A tethered underwater vehicle stands on two upright sides, which also guard its gear. Datum: x forward from midships, z up from the ground.

- Carries half of 265 kg on deck, 1.3 kN.
- HDPE floor, 25 thick, mid-height z 42.5: nine M6 nuts from x -605 to 615, 152.5 apart.
- Aluminium deck: M6 threads at z 437, x ±145, ±274, ±297, ±563 and ±607.
- Aluminium cross beams: M6 at x ±95, z 460 and 502. Float: M6 at x ±95, z 551.
- Thrusters at x ±432: ducts 213 across with tops at z 602. Their tails reach 13 into the side's plane between z 295 and 335, and water must flow to them freely.
- Level thrusters at z 205: the stern pair's tails reach 5 into the side's plane near x -300, and the bow pair blows out through it.
- Guards gear from x -655 to 710, where a camera's face stands. The arm, a lamp's boom and, when turned, the pan-tilt camera reach further forward.
- Salt water, -5 to 45 °C.
- 20 a year, preferably one piece for both sides.

HDPE doesn't corrode and just floats, so I rout the side from 20 mm plate. The outline runs from x -670 to 710, 15 past the gear at the stern but only level with the camera's face at the bow. That doesn't guard the glass: at -5 °C the plate's end draws back 127e-6 × 710 × 25 = 2.3 mm against the deck and leaves the camera proud. The camera must slide 10 back in its clamp, to x 700. Humps rise to z 630 over the thrusters, 28 above their ducts.

A window from z 66 to 398 frees the tails and lets water through. Arches of radius 102 carry the opening up beside each duct.

The floor grows with the plate, so its nine holes are round. The deck doesn't: at x 607, over 25 K, the difference is about 127e-6 × 607 × 25 = 1.9 mm. The ten deck screws therefore get slots with 2 mm of travel each way. The beam and float screws, close to midships, stay round and locate the plate. Three slots of 114 × 44 lie between and beside the beam screws.

Everything goes right through and both faces have the same 3 mm edge radius, so one pattern serves both sides.

CAD program (build123d, mm):

```python
"""Side plate, drawn lying flat: x forward from midships, y up from the ground, z through the thickness."""

from collections import namedtuple
from math import acos, sin, tan
from build123d import *

SIDE_T = 20
STERN, BOW, SIDE_H = -670, 710, 573
SKID_CUT, STERN_CUT, BOW_CUT = 44, (48, 45), (65, 75)
HUMP_X, HUMP_CHORD, HUMP_TOP = 432, 328, 630
ARCH_R, ARCH_Z = 102, 430
WINDOW_AFT, WINDOW_FORE, WINDOW_LOW, WINDOW_HIGH, WINDOW_CUT = -587, 567, 66, 398, 60
SLOT_L, SLOT_H, SLOT_Z, SLOT_PITCH = 114, 44, 500, 190
EDGE_R = 3
FLOOR_Z = 30
FLOOR_T = 25
FLOOR_SCREW_X = [-605 + 152.5 * k for k in range(9)]
DECK_Z = 410
DECK_T = 12
DECK_TOP = DECK_Z + DECK_T
RAIL_H = 30
GROWTH = 2  # the side plates grow and shrink by this much against the deck, from -5 to 45 C
RAIL_X = 220
RAIL_SCREWS = (-75, 54, 77)
CLEAT_X = 585
CLEAT_SCREWS = (-22, 22)
BEAM_X = 95
BEAM_SCREWS = (38, 80)
FLOAT_SCREW_Z = 551
CLEAR = {3: 3.4, 4: 4.5, 5: 5.5, 6: 6.6, 8: 9, 10: 11}
Z = Vector(0, 0, 1)
Bore = namedtuple("Bore", "at along d depth through pitch seat sink reamed", defaults=(False, 0, None, 0, False))


def clear(at, along, m, depth, **more):
    """Clearance hole right through, for a screw of size m."""
    return Bore(Vector(at), along, CLEAR[m], depth, True, **more)


def sink(holes):
    """Cuts a table of holes. A blind thread's core hole runs three pitches deeper."""
    tools = []
    for h in holes:
        mouth = Plane(h.at, z_dir=h.along)
        tools.append(Solid.make_cylinder(h.d / 2, h.depth, mouth))
        if h.pitch and not h.through:
            tools.append(Solid.make_cylinder((h.d - h.pitch) / 2, h.depth + 3 * h.pitch, mouth))
        if h.seat:
            tools.append(Solid.make_cylinder(h.seat[0] / 2, h.seat[1], mouth))
        if h.sink:
            tools.append(Solid.make_cone(h.sink / 2 + 1, h.d / 2, (h.sink - h.d) / 2 + 1, mouth.offset(-1)))
    add(tools, mode=Mode.SUBTRACT)


def outline(points):
    """A face from its corners; a third number rounds that corner."""
    corners, ends, edges = [Vector(p[0], p[1]) for p in points], [], []
    for k, p in enumerate(points):
        here = corners[k]
        back, on = (corners[k - 1] - here).normalized(), (corners[(k + 1) % len(points)] - here).normalized()
        if len(p) > 2:
            half = acos(back.dot(on)) / 2
            run, crown = p[2] / tan(half), p[2] / sin(half) - p[2]
            ends.append((here + back * run, here + on * run, here + (back + on).normalized() * crown))
        else:
            ends.append((here, here, None))
    for k, (start, end, crown) in enumerate(ends):
        edges.append(Edge.make_line(ends[k - 1][1], start))
        if crown is not None:
            edges.append(Edge.make_three_point_arc(start, crown, end))
    face = Face(Wire(edges))
    return face if face.normal_at().Z > 0 else -face


SIDE_SLOTS = [(end * (mid + x), DECK_TOP + RAIL_H / 2) for end in (-1, 1) for mid, row in ((RAIL_X, RAIL_SCREWS), (CLEAT_X, CLEAT_SCREWS)) for x in row]
SIDE_SCREWS = ([(x, FLOOR_Z + FLOOR_T / 2) for x in FLOOR_SCREW_X],
               SIDE_SLOTS + [(end * BEAM_X, DECK_TOP + z) for end in (-1, 1) for z in BEAM_SCREWS], [(end * BEAM_X, FLOAT_SCREW_Z) for end in (-1, 1)])
SIDE_HOLES = [clear((x, z, SIDE_T), -Z, 6, SIDE_T) for row in SIDE_SCREWS for x, z in row if (x, z) not in SIDE_SLOTS]

with BuildPart() as part:
    with BuildSketch() as plate:
        add(outline([(STERN, SKID_CUT, 20), (STERN + SKID_CUT, 0, 20), (BOW - SKID_CUT, 0, 20), (BOW, SKID_CUT, 20), (BOW, SIDE_H - BOW_CUT[1], 20),
                     (BOW - BOW_CUT[0], SIDE_H, 20), (STERN + STERN_CUT[0], SIDE_H, 20), (STERN, SIDE_H - STERN_CUT[1], 20)]))
        for x in (-HUMP_X, HUMP_X):  # humps that guard the upright ducts
            add(Face(Wire([Edge.make_three_point_arc((x - HUMP_CHORD / 2, SIDE_H), (x, HUMP_TOP), (x + HUMP_CHORD / 2, SIDE_H)).reversed(),
                           Edge.make_line((x - HUMP_CHORD / 2, SIDE_H), (x + HUMP_CHORD / 2, SIDE_H))])))
        fillet([v for v in plate.vertices() if abs(abs(abs(v.X) - HUMP_X) - HUMP_CHORD / 2) < 0.01], 20)
        with BuildSketch(mode=Mode.SUBTRACT) as window:
            outer, inner = HUMP_X + ARCH_R, HUMP_X - ARCH_R
            add(outline([(WINDOW_AFT, WINDOW_LOW + WINDOW_CUT, 20), (WINDOW_AFT + WINDOW_CUT, WINDOW_LOW, 20), (WINDOW_FORE - WINDOW_CUT, WINDOW_LOW, 20),
                         (WINDOW_FORE, WINDOW_LOW + WINDOW_CUT, 20), (WINDOW_FORE, WINDOW_HIGH + outer - WINDOW_FORE, 20), (outer, WINDOW_HIGH, 20), (outer, ARCH_Z),
                         (inner, ARCH_Z), (inner, WINDOW_HIGH, 12), (-inner, WINDOW_HIGH, 12), (-inner, ARCH_Z), (-outer, ARCH_Z), (-outer, WINDOW_HIGH, 20),
                         (WINDOW_AFT, WINDOW_HIGH + outer + WINDOW_AFT, 20)]))
            with Locations((-HUMP_X, ARCH_Z), (HUMP_X, ARCH_Z)):  # arches for the upright thrusters' wash
                Circle(ARCH_R)
        with Locations((0, SLOT_Z)), GridLocations(SLOT_PITCH, 0, 3, 1):
            SlotOverall(SLOT_L, SLOT_H, mode=Mode.SUBTRACT)
    extrude(amount=SIDE_T)
    fillet(part.edges().group_by(Axis.Z)[0] + part.edges().group_by(Axis.Z)[-1], EDGE_R)
    sink(SIDE_HOLES)
    with BuildSketch(), Locations(SIDE_SLOTS):  # under the washers
        SlotCenterToCenter(2 * GROWTH, CLEAR[6])
    extrude(amount=SIDE_T, mode=Mode.SUBTRACT)

result = part.part
```
